We need a small piece that sets the tension of a steel band from one screw. Take the drum's axis as datum, with x along the link.

The band, 5.5 mm wide, leaves the 52 mm drum as a tangent at −82°. Its end is held by an M2.5 screw 18.3 mm along that tangent and a 1.5 mm pressed peg 3.1 mm nearer the drum. The link's flank has a corner at x = 17.0, y = −22.6, rounded to 1.1 mm, with a step 2.5 mm deep behind it that faces the elbow. Further on the flank lies at about y = −16, with an M3 thread at x = 27.8.

On some links a spring under the M3 head gives 5.8 N; on others the screw acts directly. The band needs about 30 N. A second band runs alongside at 6.4 mm pitch. The piece must suit either hand of link, in vacuum at 120 °C, 800 a year.

The spring gives 5.8 N and the band needs 30 N, so the piece is a lever. Its heel hooks behind the step and rocks about the centre of the corner's rounding. The M3 pulls 12.2 mm beyond that centre, while the band's line passes 2.3 mm outside it: 5.8 × 12.2 / 2.3 = 31 N.

It is milled from 304, since it carries a thread and a pressed peg and rubs on the step. The height is 5.6 mm, which clears the neighbouring band, and it is symmetrical about mid-height, so turned over it fits the other hand.

The face toward the drum is relieved by 4.5°, and the tail stands about 2 mm off the flank, so it can rock both ways. A 4 × 3.2 mm slot lets the tail swing past the M3. The band's face has a through M2.5 thread and a 1.48 mm peg hole, neither of which can trap gas.

CAD program (CadQuery, mm):

```python
"""Tension tab. A lever that rocks on the corner of the drum's step: drawing its tail in pulls the band on its back."""

from math import cos, radians, sin, tan
import cadquery as cq

DOWEL_GRIP = 0.02
DRUM_D = 52
BAND_END = 2.5
HEEL_ANGLE = -76
HEEL_FLAT = 11
HEEL_R = 1.1
TAB_ANGLE, TAB_NOSE, TAB_PIN_AT, TAB_H = -82, 10, 18.3, 5.6
TAB_IN = -18.3
TAB_OUT = -21.1
TAB_KNEE = 22.3
TAB_TAIL = 31.6
TAB_HEEL, TAB_HEEL_L, TAB_LAP, TAB_RAKE = 1.3, 3.5, 3.8, 0.4
TAB_RELIEF, TAB_SLOT_X, TAB_SLOT_L, TAB_SLOT_W = 4.5, 28, 4, 3.2  # room for the tab to rock both ways
PEG_D = 1.5
PEG_AHEAD = 3.1
RIGHT = 1


def on_flat(angle, along, lift=0):
    """A point of the tangent that leaves a drum at that angle and runs toward the elbow."""
    a, r, way = radians(angle), DRUM_D / 2 + lift, 1 if angle > 0 else -1
    return r * cos(a) + way * along * sin(a), r * sin(a) - way * along * cos(a)


def flank(point, angle, z, hand=RIGHT):
    """A plane on an upright face: its normal points outward at that angle, and its x axis toward +x."""
    a, way = radians(angle), 1 if angle > 0 else -1
    return cq.Plane((point[0], hand * point[1], z), (way * sin(a), -way * hand * cos(a), 0), (cos(a), hand * sin(a), 0))


def tab_plane(lift=0, ahead=0):
    return flank(on_flat(TAB_ANGLE, TAB_PIN_AT - ahead, lift), TAB_ANGLE, 0)


def rounded(corners, height):
    """A prism, centred on z = 0, through (x, y) and (x, y, radius) corners."""
    prism = cq.Workplane("XY", origin=(0, 0, -height / 2)).polyline([c[:2] for c in corners]).close().extrude(height)
    for x, y, r in (c for c in corners if len(c) == 3):
        prism = prism.edges("|Z").edges(cq.selectors.NearestToPointSelector((x, y, 0))).fillet(r)
    return prism


def tab_outline():
    back, relief = on_flat(TAB_ANGLE, TAB_PIN_AT + BAND_END), radians(TAB_RELIEF)
    seat, nose = (on_flat(HEEL_ANGLE, HEEL_FLAT - lap, HEEL_R / cos(relief) - HEEL_R + (lap - HEEL_R) * tan(relief)) for lap in (0, TAB_LAP))
    return [on_flat(TAB_ANGLE, TAB_NOSE), back, (back[0] + TAB_RAKE / 2, TAB_OUT, HEEL_R),
            (TAB_TAIL - 2 * TAB_RAKE, TAB_OUT, HEEL_R), (TAB_TAIL + TAB_RAKE, TAB_IN, HEEL_R), (TAB_KNEE, TAB_IN, HEEL_R),
            (*on_flat(HEEL_ANGLE, HEEL_FLAT + TAB_HEEL_L, -TAB_HEEL), HEEL_R), on_flat(HEEL_ANGLE, HEEL_FLAT, -TAB_HEEL),
            (*seat, HEEL_R), nose]


slot = cq.Workplane(flank((TAB_SLOT_X, TAB_OUT), -90, 0)).slot2D(TAB_SLOT_L, TAB_SLOT_W).extrude(-TAB_H)
pin_hole = cq.Workplane(tab_plane()).circle(2.5 / 2).extrude(-TAB_H)
peg_hole = cq.Workplane(tab_plane(ahead=PEG_AHEAD)).circle((PEG_D - DOWEL_GRIP) / 2).extrude(-TAB_H)

tab = rounded(tab_outline(), TAB_H).cut(slot).cut(pin_hole).cut(peg_hole)

result = tab
```
